Retains a turning wheel on a fixed, hollow axle stub of a pool robot. Datum: the stub's end face; outward is positive.

- Stub: 23.4 outside, 19 bore, with a central boss 8.8 across, piloted for a 4.2 mm screw.
- A fixed bearing bush ends flush with the stub. It has two opposite keyways 2.6 wide, from radius 11.8 to 13, open for 1 mm of depth.
- Wheel hub, of acetal: end face at -0.3, 29.8 inside and 35.9 outside. It turns both ways at 22 rpm and rubs here.
- A wheel cover's inside lies 9 mm out on the axis and comes down to 4.6 further out.
- Outward push about 15 N when the robot turns on dry ground.
- Wet, sandy, chlorinated.
- The screw must not work loose. 80,000 a year.

A wheel that reverses all day will unscrew a plain washer, so the disc must not turn. Two lugs, 2.2 mm wide and 0.8 mm deep, drop into the bush's keyways and take the friction; the screw feels only the 15 N push.

The disc is 40 mm across, which covers the hub's 35.9 mm end face, and 2.5 mm thick, within the room under the cover. A ring-shaped spigot, 18.7 mm outside, enters the 19 mm bore and passes round the screw boss. It centres the disc before the screw goes in, so the line worker needn't aim the screw and only turns the disc until its lugs drop in.

This face is also a thrust bearing, which must slide wet and without grease. The hub is acetal, and acetal running on acetal wears fast and squeaks. So the disc is of PBT without glass fibre, which runs well on acetal and holds the screw's clamping. It is moulded, parted at the inner face, with the spigot and lugs on one side and a plain face on the other, so the tool needs no slides. The granules are dried first, since PBT moulded damp turns brittle.

The model, in FreeCAD:

```python
"""Wheel disc. Its spigot centres it in the stub, and its lugs lie in the bush's keyways.

Of PBT without glass fibre, since the wheel's hub, which rubs on it, is acetal.
"""

import FreeCAD as App
import Part
from FreeCAD import Vector

STUB_D = 24
DISC_D, DISC_T = 40, 2.5
CLEAR = {2.9: 3.2, 3.5: 3.8, 4.2: 4.5}


def turned(points):
    """A profile (r, z), turned about Z."""
    outline = Part.makePolygon([Vector(r, 0, z) for r, z in [*points, points[0]]])
    return Part.Face(outline).revolve(Vector(0, 0, 0), Vector(0, 0, 1), 360)


spigot = STUB_D / 2 - 2.65
disc = turned([
    (CLEAR[4.2] / 2, 0),
    (spigot - 2, 0),
    (spigot - 1.9, -2.5),
    (spigot - 0.4, -2.5),
    (spigot, -2),
    (spigot, 0),
    (DISC_D / 2, 0),
    (DISC_D / 2, DISC_T),
    (CLEAR[4.2] / 2, DISC_T),
])
lug = Part.makeBox(0.95, 2.2, 1.3, Vector(STUB_D / 2 - 0.05, -1.1, -0.8))
disc = disc.multiFuse([lug, lug.rotated(Vector(0, 0, 0), Vector(0, 0, 1), 180)]).removeSplitter()

result = disc
Part.show(result)
```
